This bracket hangs a ground roller on the inside of a mower head's end plate and sets the height of cut. The roller must go from its highest place to 60 mm lower, in steps of no more than 25 mm, with the same bolts.

Datum: the roller's axis at its highest. The 5 mm end plate has two 11 mm holes, 30 mm above the axis, one 12 mm behind it and one 20 mm ahead. M10 × 20 bolts go in from outside; the inside cannot be reached with a spanner. The roller's stub seats on the bracket's inner face, with an M12 bolt on the axis. The bolt's head, 26.6 mm across its flange, is on the outer face, below the end plate's edge, which is 15.4 mm above the axis there. A sheet stands 25 mm behind the axis.

One end may carry 1.2 kN, acting 31 mm inboard of the bracket's inner face. Stones, mud and water are normal. 400 a year.

Since no nut can be held inside, the bracket carries the threads. I cut it from 8 mm S235 plate, which gives M10 a usable thread, and tap it.

Two columns of four holes, 20 mm apart, match the end plate's two bolts. Moving up one row lowers the roller by 20 mm, so four rows cover the 60 mm. A 13 mm hole takes the stub's bolt.

The load stands off the plate, so it bends it sideways: 1,200 N × 35 mm to mid-thickness, or 42 N m. At the lowest setting this passes through rows of empty holes, where only 36 mm of the 56 mm width is left. The stress there is 42,000 / 384, about 109 MPa, against a yield of 235. Thinner plate would use that margin up quickly.

The rear edge is 24 mm from the axis, which clears the sheet by 1 mm. The sheet is welded to the end plate, and beside the bracket that weld must be on the sheet's rear side: a bead in the front corner would be wider than the gap. The lower corners are well rounded, to slide over grass.

CAD program (CadQuery, mm):

```python
"""Roller bracket. About the roller's axis. Each row of tapped holes sets the roller lower, and the cut higher."""

import cadquery as cq

LUG = 8
CLEAR = {3: 3.4, 4: 4.5, 5: 5.5, 6: 6.6, 8: 9, 10: 11, 12: 13}  # ISO 273 holes
BRACKET_X, BRACKET_BOLTS, SETTING_STEP, SETTINGS = (-24, 32), [(-12, 30), (20, 30)], 20, 4

(rear, front), top = BRACKET_X, BRACKET_BOLTS[0][1] + (SETTINGS - 1) * SETTING_STEP + 14
corners = [(rear, -20, 18), (20, -20, 16), (front, 14, 20), (front, top, 10), (rear, top, 10)]  # x, z, radius

bracket = cq.Workplane("XZ").polyline([(x, z) for x, z, r in corners]).close().extrude(LUG / 2, both=True)
for x, z, r in corners:
    bracket = bracket.edges("|Y").edges(cq.selectors.NearestToPointSelector((x, 0, z))).fillet(r)

bracket = (
    bracket.copyWorkplane(cq.Workplane("XZ", origin=(0, -LUG / 2, 0)))
    .pushPoints([(0, 0)])
    .hole(CLEAR[12])
    .pushPoints([(dx, dz + k * SETTING_STEP) for dx, dz in BRACKET_BOLTS for k in range(SETTINGS)])
    .hole(10)
)

result = bracket
```
